Inside each desk leg a post holds the lifting screw's plastic nut up at the right height. Datum: the top of the leg's base plate, on which the post stands. The nut's flange rests on the post at 558.5 mm. Below the flange its round body is 23.7 mm across and 27 mm long, with a groove round it 12 mm down. The screw runs down inside the post, with a 23.4 mm guide on its tip that must slide freely. At the foot end a 23.7 mm steel disc, from 4 to 10 mm above the datum, takes the screw that holds the post down. The leg around it has a 46 mm square bore. The post carries 560 N in compression; when the desk is lifted by its top, the foot hangs on it with about 60 N. The nut's torque goes into the leg, not here. 40,000 a year.

The 23.4 mm guide sets the bore and the nut's flange sets the length. Stock steel tube of 28 x 2 mm, S235, has a 24 mm bore, which leaves 0.6 mm for the guide and 0.3 mm for nut and disc. It must be ordered drawn and normalised, with a smooth bore: the seam inside plain welded tube can stand higher than the 0.15 mm a side that nut and disc have. It is sawn to 558.5 mm.

Strength is no issue: the wall's 163 mm² yields at about 38 kN, well before the post would buckle, against 560 N. The wall is there to be formed and welded. The disc is welded in first and the two are zinc-plated together, since the post is hidden and greased.

To hold the nut when the foot hangs, a bead 0.8 mm deep is rolled into the wall 12 mm below the upper end, where it enters the nut's groove. That takes one short operation, adds no screws and leaves nothing outside the 28 mm diameter.

CAD program (OpenSCAD, mm):

```openscad
// Nut tube.

$fn = 96;

TOP_T = 25;
LOWEST = 700;
FOOT_H = 30;
FOOT_Z = 10;
FOOT_TOP = FOOT_Z + FOOT_H;
TUBE_WALL = 2;
BASE_T = 6;
AXIS_DROP = 19;
AXIS_LOW = LOWEST - TOP_T - AXIS_DROP;
THRUST_H = 9;
CASE_OUT = 21;
SPINDLE_COLLAR = 3.5;
NUT_RIM = 15;
NUT_FLANGE = 3;
NUT_TUBE_D = 28;
CRIMP = 0.8;  // depth of the bead that is rolled into the nut tube
CRIMP_DROP = 12;  // its place under the tube's end
SHOULDER = CASE_OUT + THRUST_H;
SCREW_TOP = SHOULDER + SPINDLE_COLLAR;
NUT_D = NUT_TUBE_D - 2 * TUBE_WALL;
NUT_TOP = AXIS_LOW - SCREW_TOP;  // fully down, the spindle's collar sits on the nut
NUT_TUBE_L = NUT_TOP - NUT_RIM - NUT_FLANGE - FOOT_TOP - BASE_T;

outer_r = NUT_TUBE_D / 2;
inner_r = NUT_D / 2;
crimp_z = NUT_TUBE_L - CRIMP_DROP;
bead_r = CRIMP + TUBE_WALL;
bead_a = acos(TUBE_WALL / bead_r);  // half the bead's angle where it meets the bore

// points of an arc about the bead's centre, from angle a to angle b
function bead_arc(r, a, b, n = 32) = [
    for (i = [0 : n])
        let (t = a + (b - a) * i / n)
        [outer_r + r * cos(t), crimp_z + r * sin(t)]
];

// half section of the tube, turned about its axis
rotate_extrude()
    polygon(concat(
        [[outer_r, 0]],
        bead_arc(CRIMP, 270, 90),
        [[outer_r, NUT_TUBE_L], [inner_r, NUT_TUBE_L]],
        bead_arc(bead_r, 180 - bead_a, 180 + bead_a),
        [[inner_r, 0]]
    ));
```
